- One of two upright sides that hold a small tilting camera in the nose of a quadcopter.
- Datum: y forward from the craft's centre, z up from the floor, mm.
- It stands between a bottom plate (3 mm thick, top face at z = 4.65) and a top plate (2 mm thick, underside at z = 39.65). Posts 35 mm long set that gap.
- The plates can be slotted for it, at y = 81.5 below and y = 77 above. There is no room for screws there.
- Camera: 19 mm wide, about 8 g. M2 pivot screw at y = 84.5, z = 28, and a second M2 screw 5.5 mm below it when the camera looks level.
- Tilt is set by hand from level to 35 degrees up, held by friction, with a stop at both ends.
- The M2 screws are 6 mm long, with a 0.5 mm spring washer, and need at least 3 mm of thread in the case.
- 3,000 a year.

With no room for screws, the plates themselves have to hold the cheek. It has a tab at the foot and one at the head, and its shoulders stand 35.04 mm apart. That is 0.04 mm more than the posts, so closing the top plate clamps it. Loose tolerances would undo this: at ±0.05 mm on both lengths, a cheek could be 0.06 mm too short and rattle. So each batch of posts must be measured, and the shoulders finished 0.02 to 0.06 mm over the longest. Round reliefs at the tabs' roots let the shoulders seat flat, since a cutter cannot leave a sharp inside corner.

I rout it from 2 mm 7075-T6. The 6 mm screw then passes 2 mm of cheek and 0.5 mm of washer and keeps 3.5 mm in the camera.

The pivot is a plain 2.2 mm hole. The second screw runs in an arc of 5.5 mm radius over 35 degrees, and the ends of that slot are the two stops. The plate is broad round the pivot, where the washers bear, and narrows to about 8.5 mm above the foot. It is flat and the same on both faces, so one piece serves left and right.

The part in build123d (millimetres):

```python
"""Camera cheek. Lying flat: x is the craft's y, y the height over the floor."""

import math
from build123d import *

BUTTON_HEADS = {3: (5.7, 1.65, 2), 4: (7.6, 2.2, 2.5)}  # ISO 7380: head, height, key
M2_HOLE = 2.2
BOTTOM_T = 3
ARM_T = 7.5
MIDDLE_T = 2.5
TOP_T = 2
CHEEK_T = 2
PINCH = 0.04  # what stands between the plates is so much taller than the standoffs, so that the screws clamp it
SHORT_STANDOFF = 25
Z_BOTTOM = BUTTON_HEADS[3][1]  # it stands on its screw heads
Z_ARM = Z_BOTTOM + BOTTOM_T
Z_DECK = Z_ARM + ARM_T
Z_MIDDLE = Z_DECK + MIDDLE_T
Z_TOP = Z_MIDDLE + SHORT_STANDOFF
Z_ROOF = Z_TOP + TOP_T
CAMERA_Y = 84.5
CAMERA_Z = 28
CAMERA_MOST = 35
TILT_SCREW = 5.5  # under the pivot; it runs in an arc
FOOT_TAB, HEAD_TAB = (81.5, 4.6), (77, 2.6)  # y, length
TAB_RELIEF = 1.8
CHEEK_FRONT = [(86, 13, 8), (91, 21, 6), (93, 37, 2.5)]  # y, height over the floor, radius
CHEEK_BACK = [(72.5, 27, 6), (79, 17, 8)]


def outline(corners):
    """A face through corners (x, y, radius)."""
    with BuildSketch() as face:
        with BuildLine():
            FilletPolyline([c[:2] for c in corners], radius=[c[2] for c in corners], close=True)
        make_face()
    return face.sketch


shoulder = 4.5
foot, head = FOOT_TAB[0], HEAD_TAB[0]
foot_half, head_half = FOOT_TAB[1] / 2, HEAD_TAB[1] / 2
low, high = Z_ARM, Z_TOP + PINCH
sunk = TAB_RELIEF / 2

def tab(x, half, level, tip, way):
    """A tab with a round relief at each root, so that its shoulders seat."""
    inward = level + math.copysign(sunk + 0.3, level - tip)
    side = [(half + TAB_RELIEF, level, 0.2), (half + TAB_RELIEF, inward, sunk - 0.05), (half, inward, sunk - 0.05), (half, tip, 0.4)]
    return [(x - way * a, y, r) for a, y, r in side] + [(x + way * a, y, r) for a, y, r in reversed(side)]

corners = [
    (foot - shoulder - 1, low, 0.4), *tab(foot, foot_half, low, Z_BOTTOM + 0.2, 1), (foot + shoulder + 1, low, 0.4),
    *CHEEK_FRONT, (CHEEK_FRONT[-1][0] - 6, high, 3), *tab(head, head_half, high, Z_ROOF - 0.2, -1), (head - shoulder, high, 0.4), *CHEEK_BACK,
]
with BuildPart() as cheek:
    with BuildSketch():
        add(outline(corners))
        with Locations((CAMERA_Y, CAMERA_Z)):
            Circle(M2_HOLE / 2, mode=Mode.SUBTRACT)
            SlotArc(CenterArc((0, 0), TILT_SCREW, -90, CAMERA_MOST, mode=Mode.PRIVATE), M2_HOLE, mode=Mode.SUBTRACT)
    extrude(amount=CHEEK_T)

result = cheek.part
```
